- A crosspiece that stays still in a trumpet valve's casing. It carries the return spring and keeps the moving valve from turning.
- Datum: the casing's axis and a ledge in its wall. Below the ledge the bore is 16.6 mm. Two opposite notches, 3 and 2 mm wide, reach 8.95 mm from the axis and go 2 mm below the ledge.
- The valve's barrel, 11.5 mm outside and 9.5 mm inside, slides 16 mm past the part. It has a 4.2 mm slot through both walls.
- Spring: 8.5 mm outside, 0.5 mm wire, standing at ledge height, 2.0 to 3.4 N.
- The valve's ports, at 8.3 mm radius, may wander 0.25 mm round the axis.
- It must fit only one way round.
- Oil and condensate; must run quietly.
- 12,000 a year.

POM runs quietly on brass and needs little oil, and at 12,000 a year a moulding tool is worth having. Nylon runs quietly too, but PA6 won't do: soaked with condensate it grows by some 2%, so the 17.7 mm across the lugs' tips would become about 18.05 mm, and the notches span only 17.9 mm. The part would jam in them, or not go back in after an oiling. POM grows by less than 0.5%, or 0.09 mm, and stays free.

The body is a bar 15 mm long, 4 mm wide and 2 mm high, so it fills the notches' depth and its top lies level with the ledge. It has 0.2 mm of play in the barrel's slot. Lugs of 2.8 and 1.8 mm reach out 8.85 mm into the notches; the wide one won't enter the narrow notch. That keys the part to the casing only: a bar 4 mm wide from end to end would go into the barrel's slot either way round, and the wrong way would set the ports half a turn out. So on the narrow lug's side the bar is only 3 mm wide from 4 mm off the axis outward, and the barrel's designer is asked to cut the slot in that wall 3.2 mm wide instead of 4.2 mm. The two belong together: in a 4.2 mm slot the narrow end would have 1.2 mm of play. The part then goes in narrow end first from the other side, and its 4 mm end won't enter the 3.2 mm slot. The play stays 0.2 mm.

Turning play is 0.1 mm at the slot's outer edges, 5.35 mm or more from the axis, plus 0.1 mm at the lugs' tips, together about 1.7°. At the ports that is 0.25 mm, which uses up the whole limit.

Each lug rests on only 0.55 mm of notch floor, but 3.4 N over that 2.5 mm² is 1.4 MPa. A tapered spigot, 7 x 3 mm and 1 mm high, centres the spring. The gate goes in the middle of the underside, where nothing rubs.

The model, in CadQuery:

```python
"""Valve guide, moulded in POM, drawn upside down: z = 0 is its top, level with the ledge, and +z runs down into the casing."""

import cadquery as cq

casing_bore = 16.6
notch_reach = 8.95
lugs = (3, 2)
guide_h, guide_w, guide_play = 2, 4, 0.2
narrow_w, narrow_from = 3, 4  # the narrow lug's end of the bar, from this far off the axis: it keys the part to the barrel
spring_d = 8.5
spring_wire = 0.5
guide_reach = notch_reach - guide_play / 2

shoulder = casing_bore / 2 - 0.8
part = cq.Workplane("XY").rect(2 * shoulder, narrow_w).extrude(guide_h)
part = part.union(
    cq.Workplane("XY")
    .center((shoulder - narrow_from) / 2, 0)
    .rect(shoulder + narrow_from, guide_w)
    .extrude(guide_h)
)
for side, lug in zip((1, -1), lugs):
    part = part.union(
        cq.Workplane("XY")
        .center(side * guide_reach / 2, 0)
        .rect(guide_reach, lug - guide_play)
        .extrude(guide_h)
    )

# the spigot that centres the spring
spigot = (
    cq.Workplane("XY")
    .slot2D(spring_d - 2 * spring_wire - 0.5, guide_w - 1)
    .extrude(-1, taper=10)
)

result = part.union(spigot)
```
